- Links an air cylinder's rod to the lug of a sliding screwdriver, so that the cylinder pushes the driver down and pulls it up.
- Datum: the lug's top face, on the cylinder's axis.
- Lug: 9 mm thick, with a 6.6 mm hole on the axis, open from below.
- Rod: M6, its tip 23 mm above the datum, threaded for 18 mm from the tip.
- Room: with the slide up, the cylinder's nose ends 41 mm above the datum. The driver's clamp is 13.5 mm to one side.
- Load: 100 N push and 86 N pull at 0.5 MPa, once for every screw, at 200 mm/s. The joint must not work loose.
- 400 a year, dry air.

The rod ends 23 mm above the lug, so something has to bridge that gap and grip both. A round body does it, with one M6 thread right through: the rod screws in from above, and an M6 × 20 screw comes up through the lug.

At 35 mm long it takes 12 mm of the rod and 11 mm of the screw, each nearly two diameters, and the tips stay 12 mm apart. Above it 6 mm is left, enough for a thin locknut on the rod.

The 16 mm diameter gives a broad seat on the lug and clears the clamp by 5.5 mm. Stress is no issue: 100 N on the 154 mm² left at the spanner flats is 0.65 MPa.

It is turned, tapped and milled from 303 stainless bar, which cuts freely and needs no plating. Both ends have 1 mm chamfers.

A body that is round all along would give a spanner no hold, so neither the screw nor the locknut could be tightened firmly against it, and the joint might work loose. So it has two opposite flats at mid-length, 13 mm across and 8 mm long; they leave 3.5 mm of wall beside the thread.

The part in CadQuery (millimetres):

```python
"""Rod coupler."""

import cadquery as cq

COUPLER_D = 16
COUPLER_L = 35
FLATS_W, FLATS_L = 13, 8  # across the spanner flats, and their length

coupler = (
    cq.Workplane("XY")
    .circle(COUPLER_D / 2)
    .extrude(COUPLER_L)
    .edges("<Z or >Z")
    .chamfer(1)
    .faces(">Z")
    .workplane()
    .hole(6)
)

# flats, to hold it while screw and locknut are tightened
flats = (
    cq.Workplane("XY", origin=(0, 0, COUPLER_L / 2))
    .pushPoints([(-FLATS_W, 0), (FLATS_W, 0)])
    .box(FLATS_W, COUPLER_D, FLATS_L)
)

result = coupler.cut(flats)
```
